We need the sloping chest wall that carries a robot arm's shoulder servo. Datum: the chest's top corner, midway between front and back, x down the slope, y to the rear. The wall lies between front and back plates 66 mm apart, which have openings 26 mm long, 3 mm deep, at x = 27 and 82. It starts under a 3 mm top plate and may run to x = 110. The servo sits inside with its output at (46, 0) pointing out. Its case, 40.4 x 20 mm, runs down the slope from 10.1 mm above the output; its flange holes are 49.5 x 10 mm apart, and ribs 1.5 mm wide stand on the flanges, 3 mm long. A lug for the back cover has a tongue 9.8 x 3 mm at (72, 24), lying across the slope. Up to three motor leads with 7.8 x 2.5 mm plugs enter behind the arm, near x = 38, and must not pull on their plugs. The servo twists with 1.08 N m at stall. Make 50 a year, for indoor use.

Four flange screws share the twist. They sit 25 mm from the middle of their pattern, so each takes 1.08 / (4 x 0.025) = 11 N, little over 1 MPa on a 3 mm plate. Laser-cut acrylic of that thickness will do.

The servo's window is 41 x 20.5 mm, with 3.2 mm screw holes round it. A slot 2.2 mm wide runs out past both ends and takes the ribs, so the flanges lie flat on the wall.

The leads enter through a 12 mm hole at (38, 23), which takes a rubber grommet wide enough for a plug. It leaves 4 mm to the rear edge and almost 7 mm to the servo's window. Sixteen millimetres further down, two 3 mm square holes take a cable tie, so a pull on the leads stops there.

Two tabs on each long edge, 25.8 mm long with 0.5 mm lead-ins, fill the openings of front and back. The lug's slot is 3.2 x 10 mm.

CAD program (CadQuery, mm):

```python
"""Shoulder plate. x runs down the slope from the chest's top corner."""

import math
import cadquery as cq

T = 3                                   # every plate
PLAY = 0.2                              # of a tab in its slot
LEAD_IN = 0.5                           # chamfer on a tab's corners
M3_HOLE = 3.2
TIE_HOLE, TIE_PITCH = 3, 6.4            # a pair of square holes takes a cable tie
GROMMET_HOLE = 12
SERVO_L = 40.4
SERVO_NOSE = 10.1
SERVO_HOLES = (49.5, 10)
SERVO_MID = SERVO_L / 2 - SERVO_NOSE    # from the output to the middle of the case
SERVO_WINDOW = (41, 20.5)
SERVO_RIB, RIB_NOTCH = 3, 2.2
CHEST_H = 126
CHEST_D = 72
CHEST_WAIST = 27
SLOPE = 25                              # of the shoulders, from upright
CHEST_IN = CHEST_D - 2 * T
SLOPE_L = (CHEST_H - CHEST_WAIST) / math.cos(math.radians(SLOPE))
SLOPE_TAB, SLOPE_TABS = 26, (27, SLOPE_L - 27)
SHOULDER_DOWN = 46                      # the shoulder axis, down the slope from the top corner
GROMMET_DOWN, SLOPE_TIE_DOWN, GROMMET_Y = 38, 54, 23    # the motor leads enter behind the arm, and are tied inside
LUG = (18, 12)
LUG_TAB = 10
LUG_DOWN = 72
LUG_Y = CHEST_IN / 2 - LUG[0] / 2


def both(x, y):
    return [(-x, y), (x, y)]


def tab(slot, length):
    """A tab for a slot that is so wide along x, with a lead-in at both ends along y."""
    return (
        cq.Workplane("XY")
        .rect(slot - PLAY, length)
        .extrude(T)
        .edges("|Z")
        .chamfer(LEAD_IN)
    )


def tie_holes():
    return (
        cq.Workplane("XY")
        .pushPoints(both(TIE_PITCH / 2, 0))
        .rect(TIE_HOLE, TIE_HOLE)
        .extrude(T)
    )


def servo_seat():
    """Window of a standard servo whose output is at the origin and whose case lies toward -x, with notches for its ribs."""
    return (
        cq.Workplane("XY", origin=(-SERVO_MID, 0, 0))
        .rect(*SERVO_WINDOW)
        .extrude(T)
        .moveTo(-1, 0)
        .slot2D(SERVO_WINDOW[0] + 2 * SERVO_RIB + 4, RIB_NOTCH)
        .extrude(T)
        .rarray(*SERVO_HOLES, 2, 2)
        .circle(M3_HOLE / 2)
        .extrude(T)
    )


def chest_side(start, end, tabs, slot):
    """A plate between the chest's front and back, along x, with a tab into each at every place in tabs."""
    side = (
        cq.Workplane("XY")
        .moveTo((start + end) / 2, 0)
        .rect(end - start, CHEST_IN)
        .extrude(T)
    )
    for x in tabs:
        side = side.union(tab(slot, CHEST_D).translate((x, 0, 0)))
    return side


plate = (
    chest_side(T, SLOPE_L, SLOPE_TABS, SLOPE_TAB)
    .cut(servo_seat().rotate((0, 0, 0), (0, 0, 1), 180).translate((SHOULDER_DOWN, 0, 0)))
    .cut(cq.Workplane("XY").moveTo(GROMMET_DOWN, GROMMET_Y).circle(GROMMET_HOLE / 2).extrude(T))
    .cut(tie_holes().rotate((0, 0, 0), (0, 0, 1), 90).translate((SLOPE_TIE_DOWN, GROMMET_Y, 0)))
    .cut(cq.Workplane("XY").moveTo(LUG_DOWN, LUG_Y).rect(T + PLAY, LUG_TAB).extrude(T))
)

result = plate
```
